- A blue accent on the chin of a toy robot's white helmet.
- It sits on a raised pad on the helmet's front. The pad is 12 mm wide at its lower edge, 5.8 mm at its upper edge and 9.2 mm tall. It leans about 25°, top forward, and is almost flat across.
- The pad has one 2.6 mm hole, running straight back, centred 4.5 mm above its lower edge. The wall there is about 3.2 mm thick along the hole. Nothing may stand out more than 0.5 mm inside, and from 5.3 mm above the pad's lower edge upward no more than 0.1 mm, for there the visor's flange lies behind the wall.
- The helmet is ABS.
- Children will pick at the edges with their fingernails.
- 60,000 a year.

The trim only has to look crisp and stay on, so it is a small blue ABS moulding bonded with solvent, which welds ABS to ABS.

Its outline repeats the pad's taper: 8 mm wide at the foot, 4 mm at the top and 6.5 mm tall. That leaves a white border of 1 to 1.7 mm all round. It is about 1.35 mm thick, enough to read as a separate piece while giving a fingernail little to pull on. The back follows the helmet's curve with 0.05 mm for the solvent film, and the mould parts along that same face.

One 2.5 mm peg locates it in the 2.6 mm hole. The peg goes about 2.5 mm deep and ends inside the wall all round. A peg 0.4 mm longer would still end just short of the inner face on its axis but, because the wall leans, its upper edge would stand out there by about 0.2 mm. That is 0.1 mm too much: it would meet the visor's flange and push the visor back. The peg's end is tapered to find the hole.

The part in CadQuery (millimetres):

```python
"""Chin trim, drawn in its place on the robot: it faces -Y, Z is up, and the pad's lower edge is at z = 289."""

import math
import cadquery as cq

PEG_D = 2.5
PEG_L = 3.5
# rows (z, x0, x1, y0, y1, fullness)
HELMET = ((286, -13, 13, -13, 15, 2.2), (288, -17, 17, -23, 19, 2.2), (296, -22, 22, -27, 23, 2.3), (308, -25, 25, -29, 29, 2.5), (320, -26, 26, -29, 31, 2.5),
          (332, -24, 24, -28, 27, 2.3), (342, -16, 16, -19, 19, 2.2), (346, -9, 9, -10, 11, 2.1), (347, -3, 3, -4, 4, 2))
CHIN = ((4, 290), (2, 296.5), (-2, 296.5), (-4, 290))
CHIN_PEG = (0, 293.5)


def mix(a, b, t):
    return tuple(p + (q - p) * t for p, q in zip(a, b))


def spaced(points, count, span=5):
    run = [0]
    for a, b in zip(points, points[1:]):
        run.append(run[-1] + math.dist(a[:span], b[:span]))
    spots, i = [points[0]], 0
    for k in range(1, count):
        s = run[-1] * k / count
        while run[i + 1] <= s:
            i += 1
        spots.append(mix(points[i], points[i + 1], (s - run[i]) / (run[i + 1] - run[i])))
    return [*spots, points[-1]]


def faired(rows):
    """The rows as smooth curves."""
    for _ in range(4):
        rows = [rows[0], *(mix(a, b, t) for a, b in zip(rows, rows[1:]) for t in (0.25, 0.75)), rows[-1]]
    return spaced(rows, 600)


def raised(rows, height):
    """The faired rows, moved outward by height."""
    low, high, moved = rows[0][0], rows[-1][0], []
    first, last = low - height, high + height
    for r in rows[::3]:
        z = first + (r[0] - low) * (last - first) / (high - low)
        near = [(q, math.sqrt(max(height**2 - (q[0] - z) ** 2, 0))) for q in rows if abs(q[0] - z) <= height + 1e-6]
        x0, y0 = (min(q[i] - w for q, w in near) for i in (1, 3))
        x1, y1 = (max(q[i] + w for q, w in near) for i in (2, 4))
        if min(x1 - x0, y1 - y0) > 3:
            moved.append((z, x0, x1, y0, y1, r[5]))
    return moved


def front(rows, height):
    """The front face of the skin, raised by height, with draft; it reaches 1 past the parting."""
    rows = spaced(raised(rows, height), 45)
    sections = []
    for k, r in enumerate(rows):
        before, after = rows[max(k - 3, 0)], rows[min(k + 3, len(rows) - 1)]
        steep = min(math.hypot(1, max(abs(after[i] - before[i]) for i in (1, 2)) / (after[0] - before[0])), 3)
        mid = 1
        centre, width, high = (r[1] + r[2]) / 2, (r[2] - r[1]) / 2, r[3] - mid
        lean = min(math.tan(math.radians(1.5)) * steep * abs(high), 0.5 * width)
        tilt = math.tan(math.radians(1)) * abs(high) * (1 - 2 * (r[0] - rows[0][0]) / (rows[-1][0] - rows[0][0]))
        power = 2 / r[5]
        fine = []
        for i in range(241):
            cos = math.cos(i * math.pi / 240) * (i != 120)
            rise = math.sin(i * math.pi / 240) ** power if 0 < i < 240 else 0
            x = centre + (width - lean * rise) * math.copysign(abs(cos) ** power, cos)
            fine.append((x, mid + high * rise, r[0] + tilt * rise))
        sections.append([cq.Vector(*p) for p in spaced(fine, 36, 3)])
    return cq.Face.makeSplineApprox(sections, tol=0.02, minDeg=3, maxDeg=3)


def depth(rows, x, z):
    """Where the front of the skin lies along Y, over the point (x, z)."""
    r = min(rows, key=lambda r: abs(r[0] - z))
    t = (2 * x - r[1] - r[2]) / (r[2] - r[1])
    return r[3] * (1 - abs(t) ** r[5]) ** (1 / r[5])


helmet = faired(HELMET)

# the outline is true at the skin and narrows outward by the draft
draft = 1.2
back = 5
true_at = sum(depth(helmet, *p) for p in CHIN) / len(CHIN)
trim = (
    cq.Workplane("XZ", origin=(0, true_at + back, 0))
    .polyline(CHIN)
    .close()
    .offset2D(back * math.tan(math.radians(draft)), "intersection")
    .extrude(back + 10, taper=draft)
)

# the panel between two heights above the skin
trim = trim.split(front(helmet, 2.3)).solids(">Y")
trim = trim.split(front(helmet, 0.95)).solids("<Y")

length = PEG_L - 0.7  # ends inside the leaning wall, clear of the visor's flange
peg = (
    cq.Workplane("XY", origin=(CHIN_PEG[0], depth(helmet, *CHIN_PEG) - 1.1, CHIN_PEG[1]))
    .polyline([(0, -0.6), (PEG_D / 2, -0.6), (PEG_D / 2, length - 0.4), (PEG_D / 2 - 0.3, length), (0, length)])
    .close()
    .revolve(360, (0, 0), (0, 1))
)

result = trim.union(peg)
```
